An electrical cabinet on a mobile robot needs a bottom that lets cooling air in and cables through. Datum: the cabinet's centre, at the underside of its frame.

- Frame: four 45 mm rails round an opening of 530 × 530. Their inner slots, 22.5 up, hold M6 nuts at ±170 from the middle of each side.
- Two fans, 120 × 120 × 25, 190 g each, stand inside at x = ±180, y = 0. Screw holes on a 105 mm square, tapping screws 4.8 from below.
- Two cable bundles, each through a rubber grommet for a 40 mm hole, at (0, ±225).
- An M4 earth stud at (205, 130).
- Only screw heads and grommet rims may hang below the frame. No finger of 12 mm may get through to the fans.
- It is lowered in from above. Dry, indoors.
- 20 a year.

It is a tray in 2 mm 5052: one laser-cut blank with all holes and vents, and four walls folded up. The walls are 38 high and give the screws a place at 22.5, level with the rails' slots. They also stiffen a sheet that carries only fans and cables. The bottom lies flush with the frame's underside.

Over the walls it measures 529 in the 530 opening, so it drops in freely; eight M6 screws then spring the walls against the rails.

Air enters through slots cut in the floor itself, which saves separate grilles. Each fan has 11 slots, 5 wide at a pitch of 9, with lengths that follow a 112 mm circle. They keep a 12 mm finger out and leave about 52 cm² open, roughly half the circle.

The sheet is left bare, so the earth stud makes contact without masking.

CAD program (FreeCAD, mm):

```python
"""Cabinet floor."""

import math

import FreeCAD as App
import Part
from FreeCAD import Vector

PORT_D = 40  # cable ports, each with a grommet
PROFILE = 45
CABINET = 620
SPAN = CABINET - 2 * PROFILE
SHEET_T = 2
FOLDED_SPAN = SPAN - 1  # over the flanges of the sheets that go in between two profiles; their screws spring them out
FLOOR_H, FLOOR_SCREWS, FLOOR_PORTS = 38, (-170, 170), ((0, -225), (0, 225))
FAN = 120
FAN_PITCH = 105
FANS = ((-180, 0), (180, 0))
VENT_W, VENT_PITCH = 5, 9
EARTH_D = 4
FLOOR_EARTH = (205, 130)
CLEAR = {3: 3.4, 4: 4.5, 5: 5.5, 6: 6.6, 8: 9, 10: 11}
X, Y, Z = Vector(1, 0, 0), Vector(0, 1, 0), Vector(0, 0, 1)
SIDES = (1, -1)


def corners(x, y):
    return [(sx * x, sy * y) for sx in SIDES for sy in SIDES]


def pierce(shape, normal, d, points, reach=20):
    """Round holes through whatever lies within reach of the plane."""
    return shape.cut([Part.makeCylinder(d / 2, 2 * reach, p - normal * reach, normal) for p in points])


def flange(a, b, height, t, up=Z):
    """Folds a wall up from the edge a to b of a sheet's underside. Seen from up, the sheet lies left of that edge."""
    r = t
    along = (b - a).normalize()
    out = along.cross(up)

    def at(u, v):
        return a + out * u + up * v

    def bend(radius):
        k = radius * math.sqrt(0.5)
        return Part.Arc(at(0, r + t - radius), at(k, r + t - k), at(radius, r + t)).toShape()

    leg = Part.makePolygon([at(r + t, r + t), at(r + t, height), at(r, height), at(r, r + t)])
    root = Part.makeLine(at(0, t), at(0, 0))
    section = Part.Wire([bend(r + t)] + leg.Edges + [bend(r), root])
    return Part.Face(section).extrude(b - a)


def pan(length, width, height, t):
    """A sheet on z = 0 with its four sides folded up; the sizes are outside."""
    x, y = length / 2 - 2 * t, width / 2 - 2 * t
    sheet = Part.makeBox(2 * x, 2 * y, t, Vector(-x, -y, 0))
    rim = [Vector(-x, -y, 0), Vector(x, -y, 0), Vector(x, y, 0), Vector(-x, y, 0)]
    walls = [flange(rim[k], rim[(k + 1) % 4], height, t) for k in range(4)]
    return sheet.multiFuse(walls).removeSplitter()


def slot(x, y, length, width, depth):
    """A slot along x, centred on (x, y) and cut up from z = 0; the length is overall."""
    r = width / 2
    c = length / 2 - r
    wire = Part.Wire([
        Part.makeLine(Vector(x - c, y - r, 0), Vector(x + c, y - r, 0)),
        Part.Arc(Vector(x + c, y - r, 0), Vector(x + c + r, y, 0), Vector(x + c, y + r, 0)).toShape(),
        Part.makeLine(Vector(x + c, y + r, 0), Vector(x - c, y + r, 0)),
        Part.Arc(Vector(x - c, y + r, 0), Vector(x - c - r, y, 0), Vector(x - c, y - r, 0)).toShape(),
    ])
    return Part.Face(wire).extrude(Vector(0, 0, depth))


FAN_SCREWS = corners(FAN_PITCH / 2, FAN_PITCH / 2)


def make_cabinet_floor():
    floor = pan(FOLDED_SPAN, FOLDED_SPAN, FLOOR_H, SHEET_T)
    for side, normal in ((X, Y), (Y, X)):
        floor = pierce(floor, normal, CLEAR[6], [side * u + Z * (PROFILE / 2) for u in FLOOR_SCREWS], SPAN)
    floor = pierce(floor, Z, PORT_D, [Vector(x, y, 0) for x, y in FLOOR_PORTS])
    floor = pierce(floor, Z, EARTH_D, [Vector(*FLOOR_EARTH, 0)])
    floor = pierce(floor, Z, CLEAR[5], [Vector(x + a, y + b, 0) for x, y in FANS for a, b in FAN_SCREWS])
    vents = []
    for x, y in FANS:
        for row in range(-5, 6):
            length = 2 * round(math.sqrt((FAN / 2 - 4) ** 2 - (row * VENT_PITCH) ** 2))
            vents.append(slot(x, y + row * VENT_PITCH, length, VENT_W, SHEET_T))
    return floor.cut(vents)


result = make_cabinet_floor()
Part.show(result)
```
